The fixed core of a brushless outrunner for a multirotor: it carries the stator, holds the shaft's bearings and bolts to the airframe. Heights are from the mounting face.

- Stator: bore 13 mm, 12 mm high, lower face at 8 mm. Its windings hang down to 5.8 mm, outside a radius of 8.3 mm.
- Two bearings, 5 x 11 x 5 mm: one from 3.5 to 8.5 mm, the other from 15.5 to 20.5 mm.
- Airframe: four M3 screws from below on a 19 mm circle, entering 3.1 mm.
- The leads leave sideways in a sleeve 7.6 mm wide and 3.4 mm high, centred at 2.8 mm.
- Torque 0.39 N m at peak, thrust 19 N.
- The stator's heat should flow into the airframe.
- Yearly need: 1,200.

Stator and bearings must share one axis, so the piece is turned from 6061-T6 bar, which also carries the stator's heat down to the mounting face.

A 12.96 mm column leaves 0.04 mm for adhesive in the stator's bore, and a 15 mm shoulder at 8 mm sets its height. The bond covers about 490 mm², and 0.39 N m loads it with only 0.12 MPa. The bearing seats are 10.99 mm for a light press, entered from both ends. A land of 9.6 mm bore between them fixes their spacing. The column's wall is about 1 mm at the upper seat.

The foot is 26.4 mm across and 3.5 mm thick, which takes the screws' 3.1 mm and stays under the windings. Four scallops of 6.2 mm radius are milled between the screw holes. One lets the lead sleeve out, and all four save weight.

The model, in OpenSCAD:

```openscad
// Motor base.

$fn = 96;

MOTOR_HOLES = 19;  // between opposite M3 holes
FOOT_D = 26.4;
FOOT_H = 3.5;
SCALLOP_AT = 14.5;
SCALLOP_R = 6.2;
SHOULDER_D = 15;
COLUMN_D = 13;
COLUMN_TOP = 20.5;
LAND_D = 9.6;
BEARING_D = 11;
BEARING_W = 5;
BEARING_Z = [3.5, COLUMN_TOP - BEARING_W];
BEARING_SEAT = BEARING_D - 0.01;  // N7
STATOR_Z = 8;
GLUE = 0.04;
LEAD_IN = 0.3;
eps = 0.01;

column = (COLUMN_D - GLUE) / 2;
seat = BEARING_SEAT / 2;
c = LEAD_IN;

// The half section (radius, height) of the base.
module section() {
    polygon([
        [seat + c, 0],
        [FOOT_D / 2, 0],
        [FOOT_D / 2, FOOT_H - c],
        [FOOT_D / 2 - c, FOOT_H],
        [SHOULDER_D / 2, FOOT_H],
        [SHOULDER_D / 2, STATOR_Z],
        [column, STATOR_Z],
        [column, COLUMN_TOP - c],
        [column - c, COLUMN_TOP],
        [seat + c, COLUMN_TOP],
        [seat, COLUMN_TOP - c],
        [seat, BEARING_Z[1]],
        [LAND_D / 2, BEARING_Z[1]],
        [LAND_D / 2, BEARING_Z[0] + BEARING_W],
        [seat, BEARING_Z[0] + BEARING_W],
        [seat, c]
    ]);
}

module foot_cut(r) {
    translate([0, 0, -eps])
        cylinder(r = r, h = FOOT_H + 2 * eps);
}

module base() {
    difference() {
        rotate_extrude() section();

        for (k = [0:3]) {
            rotate([0, 0, 90 * k])
                translate([SCALLOP_AT, 0, 0])
                    foot_cut(SCALLOP_R);
            rotate([0, 0, 45 + 90 * k])
                translate([MOTOR_HOLES / 2, 0, 0])
                    foot_cut(1.5);  // M3
        }
    }
}

base();
```
